To cool a 950 °C furnace, a blower sends 600 m³/h of room air through a duct under the hearth. The duct runs in a channel of soft microporous board, which the air must not touch. Zero is the middle of the air inlet, level with the channel's floor; x runs to the right, y to the rear.

- Channel: x −114 to 60, y −362 to 778, 30 high.
- Air comes up through a throat of 100 (x) × 134 (y), which also has to locate the duct.
- It leaves upward by 16 nozzles of bore 25, at x −92 and 18, y −330, −280, −216, −166, 354, 404, 582 and 632.
- A 1 mm slotted lid is welded on top of this part.
- The nozzles open into the hot room, so allow for 950 °C and the growth that it brings.
- Yearly need: 15. Nothing rests on it.

A moving airstream would wear the soft board away, so the duct needs a closed skin of its own. This part is its floor and four walls: a tray folded from 1 mm stainless 310, which stands the heat that comes down the nozzles. The corners are relieved for folding and welded shut afterwards.

Growth of 1.8 % sets the outline. The tray is held at its inlet and grows both ways from there. Its front end lies 354 mm from the inlet and moves 6.4, with 8 free. The rear end, 662 away, moves 12 and has 116. At 170 wide it has 2 mm on each side for 1.5 of growth. The walls are 28 high, so that with the lid 1 mm stays free under the board.

Half the air goes each way: 0.083 m³/s through 168 × 27 mm is 18 m/s.

The inlet is cut 96 × 120, 7 mm short of the throat at front and rear. That leaves floor for two lugs of 2 mm stainless 310, 60 wide, which are welded on, reach 15 down into the throat and locate the tray. At 133 over their outer faces they would grow by 2.4 and press on the throat's 134. So they stand at 131, which grows to 133.4 and leaves 0.6 free. Cold, the tray can shift by 1.5 each way.

The part in FreeCAD (millimetres):

```python
"""Air liner. Leads the cooling air along the hearth, and keeps it off the microporous boards.

Zero is the middle of the tray's underside, 27 to the left of the inlet's middle and 154 behind it."""

import math

import FreeCAD as App
import Part
from FreeCAD import Vector

X, Y, Z = Vector(1, 0, 0), Vector(0, 1, 0), Vector(0, 0, 1)
RAIL = 50
MID_RAIL_Y = 510
BAR = 40
PLATE_T = 6
CASE_Z0 = 650
FLOOR_T = 3
FLOOR_TOP = CASE_Z0 + FLOOR_T
BOARD = 100
FLOOR_BOARD = 40
AIR_CHANNEL_X = -220
LINER_W = 170
LINER_L = 1016
LINER_H = 28
LINER_T = 1
LINER_INSET = 8
LINER_INLET_L = 120
LINER_LUG_W, LINER_LUG_H, LINER_LUG_T = 60, 15, 2
LINER_LUG_PLAY = 1.5  # at each lug, cold; growth at 950 C takes 1.2 of it
AIR_THROAT_R = 12
ROOM_Y0 = PLATE_T + BAR + 2 * BOARD
BED_Z = FLOOR_TOP + FLOOR_BOARD
BLOWER_PLATE_T = 6
BLOWER_X = -350
BLOWER_Y = MID_RAIL_Y + RAIL / 2 + BLOWER_PLATE_T
SCROLL_W, OUTLET_X0, OUTLET_X1 = 134, 107, 207
AIR_X, AIR_Y = BLOWER_X + (OUTLET_X0 + OUTLET_X1) / 2, BLOWER_Y + SCROLL_W / 2
AIR_W = OUTLET_X1 - OUTLET_X0 - 4
AIR_THROAT_L = SCROLL_W
AIR_THROAT = Vector(AIR_X, AIR_Y, FLOOR_TOP)
LINER = Vector(AIR_CHANNEL_X, ROOM_Y0 + LINER_INSET + LINER_L / 2, BED_Z)


def pad(w, h, r, z0, z1, at=(0, 0)):
    """A rectangle with corner radius r, from z0 to z1."""
    box = Part.makeBox(w, h, z1 - z0, Vector(at[0] - w / 2, at[1] - h / 2, z0))
    corners = [e for e in box.Edges if e.BoundBox.ZLength > (z1 - z0) / 2]
    return box.makeFillet(r, corners) if r else box


def folded(span, deep, t, r, length):
    """Sheet t thick, folded up at both sides with inside radius r, centred along Y."""
    edge = span / 2
    ro = r + t  # outside radius
    bend = edge - ro  # x of the bend's centre
    k = math.sqrt(0.5)

    def p(x, z):
        return Vector(x, -length / 2, z)

    def line(a, b):
        return Part.LineSegment(p(*a), p(*b)).toShape()

    def arc(a, b, c):
        return Part.Arc(p(*a), p(*b), p(*c)).toShape()

    section = Part.Wire([
        line((-edge, deep), (-edge, ro)),
        arc((-edge, ro), (-bend - ro * k, ro - ro * k), (-bend, 0)),
        line((-bend, 0), (bend, 0)),
        arc((bend, 0), (bend + ro * k, ro - ro * k), (edge, ro)),
        line((edge, ro), (edge, deep)),
        line((edge, deep), (edge - t, deep)),
        line((edge - t, deep), (edge - t, ro)),
        arc((edge - t, ro), (bend + r * k, ro - r * k), (bend, t)),
        line((bend, t), (-bend, t)),
        arc((-bend, t), (-bend - r * k, ro - r * k), (-edge + t, ro)),
        line((-edge + t, ro), (-edge + t, deep)),
        line((-edge + t, deep), (-edge, deep)),
    ])
    return Part.Face(section).extrude(Y * length)


def pan(w, h, deep, t):
    """A sheet with its four edges folded up on a radius of t; the corners are relieved."""
    sides = folded(w, deep, t, t, h - 4 * t)
    ends = folded(h, deep, t, t, w - 4 * t).rotated(Vector(0, 0, 0), Z, 90)
    return sides.fuse(ends).removeSplitter()


inlet = AIR_THROAT - LINER
liner = pan(LINER_W, LINER_L, LINER_H, LINER_T)
liner = liner.cut(pad(AIR_W, LINER_INLET_L, AIR_THROAT_R, 0, LINER_T, (inlet.x, inlet.y)))
for s in (-1, 1):  # lugs, welded under the floor; they locate the tray in the throat
    lug_y = inlet.y + s * (AIR_THROAT_L / 2 - LINER_LUG_PLAY - LINER_LUG_T / 2)
    liner = liner.fuse(pad(LINER_LUG_W, LINER_LUG_T, 0, -LINER_LUG_H, 0, (inlet.x, lug_y)))

result = liner
Part.show(result)
```
